- Encloses the crank of a small air pump and joins the pump head to its motor. Air is drawn in through it, from above.
- Datum: centre of the motor's face; z forward, angles from sideways.
- Motor: boss 6.5 × 1.7; two M3 threads on a 17 circle at 20° and 200°. M3 × 3 screws may enter by 2 at most.
- Pump head: 27.2 across, seats at z 16. Three 1.7 mm tapping screws at radius 11.5, at 50°, 170° and 290°, reach back to z 9.2. Pegs of 1.6 reach 1.2 into the housing at radius 11.15, 14.5° either side of each screw.
- Air leaves by 1.5 holes at radius 8.6, at the screws' angles.
- Moving arms at 110°, 230° and 350° sweep to radius 9.5.
- Intake takes tube of 3.5 to 4 bore.
- Loads: about 8 N on the screws together; 20 N push along the axis.
- 20,000 a year.

A cup with bosses, a nozzle and an exact rim calls for a moulding, and ABS takes tapping screws well.

The cup is 27.2 across at the rim and 16 high, with 1.5 walls and 0.6° of draft. The 1.5 floor sets the M3 × 3 screws 1.5 into the motor, under the limit of 2. A 6.6 hole centres on the motor's boss.

Three 4 mm bosses grow from the wall. At the rim they reach in to radius 9.5, just clear of the air holes, whose edges lie at 9.35; the pegs nest between bosses and wall with 0.15 or less to spare. Pilot holes of 1.35, 8 deep, take 6.8 of each screw.

The intake nozzle, 4.3 outside with a 2.2 bore, stands square to the mould's opening, so it needs a slide. A 0.8 blend strengthens its root.

The part in CadQuery (millimetres):

```python
"""Crank housing."""

from math import radians, tan
import cadquery as cq

DRAFT = tan(radians(0.6))  # of deep moulded walls
INSIDE_R = 0.4  # of moulded inside corners
PUMP_D, PUMP_WALL = 27.2, 1.5
HOUSING_H = 16
NOZZLE_D = 4.3
NOZZLE_BORE = 2.2
NOZZLE_BLEND = 0.8
INTAKE_Z, INTAKE_TIP = 4.7, 21.4
HEAD_SCREW_R = 11.5
HEAD_SCREW_ANGLE = 50
PILOT_D = 1.35
PILOT_DEPTH = 8
BOSS_D = 4
MOTOR_BOSS_D = 6.5
MOTOR_SCREW_R = 8.5
MOTOR_SCREW_ANGLE = 20
MOTOR_SCREW_D = 3


def cone(bottom, top, height, origin=(0, 0, 0), direction=(0, 0, 1)):
    return cq.Workplane(
        obj=cq.Solid.makeCone(bottom, top, height, cq.Vector(*origin), cq.Vector(*direction))
    )


def at_screws(tool):
    return (
        cq.Workplane("XY")
        .polarArray(HEAD_SCREW_R, HEAD_SCREW_ANGLE, 360, 3)
        .eachpoint(lambda loc: tool.val().moved(loc))
    )


outside, inside = PUMP_D / 2, PUMP_D / 2 - PUMP_WALL
depth = HOUSING_H - PUMP_WALL
floor = (0, 0, PUMP_WALL)
crankcase = (
    cone(inside - depth * DRAFT, inside, depth, floor)
    .cut(at_screws(cone(BOSS_D / 2 + depth * DRAFT, BOSS_D / 2, depth, floor)))
    .edges("not (>Z or %LINE)")
    .fillet(INSIDE_R)
)

intake = (0, INTAKE_TIP, INTAKE_Z)
inward = (0, -1, 0)
reach = INTAKE_TIP - inside + 1
housing = (
    cone(outside - HOUSING_H * DRAFT, outside, HOUSING_H)
    .faces("<Z")
    .edges()
    .fillet(0.8)
    .union(cone(NOZZLE_D / 2, NOZZLE_D / 2 + reach * DRAFT, reach, intake, inward))
    # the joint of nozzle and wall
    .edges(
        cq.selectors.BoxSelector(
            (-NOZZLE_D / 2, inside, INTAKE_Z - NOZZLE_D / 2),
            (NOZZLE_D / 2, outside + 1, INTAKE_Z + NOZZLE_D / 2),
        )
    )
    .fillet(NOZZLE_BLEND)
    .faces(">Y")
    .edges()
    .fillet(0.4)
    .cut(cone(NOZZLE_BORE / 2, NOZZLE_BORE / 2 - reach * DRAFT, reach, intake, inward))
    .cut(crankcase)
)

pilot = cone(
    (PILOT_D - PILOT_DEPTH * DRAFT) / 2,
    (PILOT_D + PILOT_DEPTH * DRAFT) / 2,
    PILOT_DEPTH,
    (0, 0, HOUSING_H - PILOT_DEPTH),
)
motor_boss = cq.Workplane("XY").circle(MOTOR_BOSS_D / 2 + 0.05).extrude(PUMP_WALL)
motor_screws = (
    cq.Workplane("XY")
    .polarArray(MOTOR_SCREW_R, MOTOR_SCREW_ANGLE, 360, 2)
    .circle(MOTOR_SCREW_D / 2 + 0.1)
    .extrude(PUMP_WALL)
)

result = housing.cut(at_screws(pilot)).cut(motor_boss).cut(motor_screws)
```
